Design the threaded port through which a sealed switch tank is evacuated, filled with SF6 and later watched by a gauge. It is cast into the tank's resin front.

- Its front face lies flush with the resin and is the datum for depth.
- Gauge: M10 stem, 10 mm long, sealing on the front face. A depressor at its tip presses the filling valve's pin.
- Filling valve: an M8 cartridge with thread from 17 to 28 mm deep, and its pin's tip at 10 mm. It goes in from the front.
- Behind the port, a 6 mm channel in the resin leads on to the tank.
- The resin is 76 mm deep here. Its nearest side is 16 mm from the port's axis.
- The port must hold vacuum before filling, then 0.4 bar gauge for life, with no leak along its outside.
- We make 1,800 tanks a year, with one port each.

Gauge and valve share one axis, so the port is a stepped bore: M10 for 13 mm, then M8 down to 30 mm, then 6.8 mm right through to the channel. The M8 cartridge passes the larger M10 thread on its way in. With its thread starting at 17 mm, its pin ends at 10 mm, just where the gauge's stem arrives. There a flush depressor would only touch it, and the valve would stay shut. The gauge's designer is therefore asked for one that stands out of the stem by at least 1 mm, and by no less than the valve's opening stroke. It must also stand out by less than the pin's full travel, or it would hold the gauge off its seal on the front face. Nothing in the bore stops the cartridge at 17 mm, as the M8 thread runs on to 30 mm, so the fitter must set the pin's tip to 10 mm with a depth gauge.

Free-cutting brass suits a small turned piece with two internal threads.

The outside is 20 mm in diameter, which leaves 6 mm of resin on the thin side. Two grooves, 4 mm wide and 1.2 mm deep, fill with resin. They hold the port lengthwise, and gas creeping along the brass has to turn their corners. The front groove lies over the M10 thread and still leaves 3.8 mm of wall.

The length is 44 mm. The rear groove, at 30 to 34 mm, therefore lies behind the M8 thread, where 5.4 mm of wall is left round the bore.

Round grooves don't keep the port from turning when the valve and the gauge are screwed in. With them alone, only the resin's bond would, and if that shears, the outside leaks. A straight knurl of 40 flutes, 0.7 mm deep, therefore runs between the grooves, from 14 to 30 mm; both ends stay smooth for the resin to seal on. The knurl is cut, not rolled, so its crests stay at 20 mm and the thin side keeps its 6 mm of resin.

The part in FreeCAD (millimetres):

```python
"""Valve port. Takes the gauge, and behind it the filling valve."""

import FreeCAD as App
import Part
from FreeCAD import Vector

PITCH = {3: 0.5, 4: 0.7, 5: 0.8, 6: 1, 8: 1.25, 10: 1.5, 12: 1.75, 16: 2, 20: 1.5}  # M20 is fine
TAP_DRILL = {3: 2.5, 4: 3.3, 5: 4.2, 6: 5, 8: 6.8, 10: 8.5, 12: 10.2, 16: 14, 20: 18.5}
GAS_THREAD = 13
VALVE_PORT = (20, 44, [12, 32])
VALVE_THREAD = 30
KNURL = (40, 0.7)  # straight flutes between the grooves: number, depth


def tapped_hole(d, depth):
    """Blind hole up from the origin: the thread, two pitches of core hole, and the drill's point."""
    core = TAP_DRILL[d] / 2
    floor = depth + 2 * PITCH[d]
    thread = Part.makeCylinder(d / 2, depth)
    drill = Part.makeCylinder(core, floor)
    point = Part.makeCone(core, 0, 0.6 * core, Vector(0, 0, floor))
    return thread.multiFuse([drill, point]).removeSplitter()


def cast_in(d, length, grooves):
    """A turned piece that resin is cast round; the grooves key and seal it, and the knurl between them keeps it from turning."""
    r = d / 2
    piece = Part.makeCylinder(r, length)
    for z in grooves:
        base = Vector(0, 0, z - 2)
        ring = Part.makeCylinder(r + 1, 4, base).cut(Part.makeCylinder(r - 1.2, 4, base))
        piece = piece.cut(ring)
    count, depth = KNURL
    root, rim, start, end = r - depth, r + 0.5, grooves[0], grooves[-1]  # the flutes run out in the grooves
    corners = [Vector(root, 0, start), Vector(rim, root - rim, start), Vector(rim, rim - root, start)]
    flute = Part.Face(Part.makePolygon(corners + corners[:1])).extrude(Vector(0, 0, end - start))
    for k in range(count):
        cutter = flute.copy()
        cutter.rotate(Vector(0, 0, 0), Vector(0, 0, 1), 360 * k / count)
        piece = piece.cut(cutter)
    return piece


port = cast_in(*VALVE_PORT)
port = port.cut(tapped_hole(10, GAS_THREAD))
port = port.cut(tapped_hole(8, VALVE_THREAD))
port = port.cut(Part.makeCylinder(TAP_DRILL[8] / 2, VALVE_PORT[1]))

result = port.removeSplitter()
Part.show(result)
```
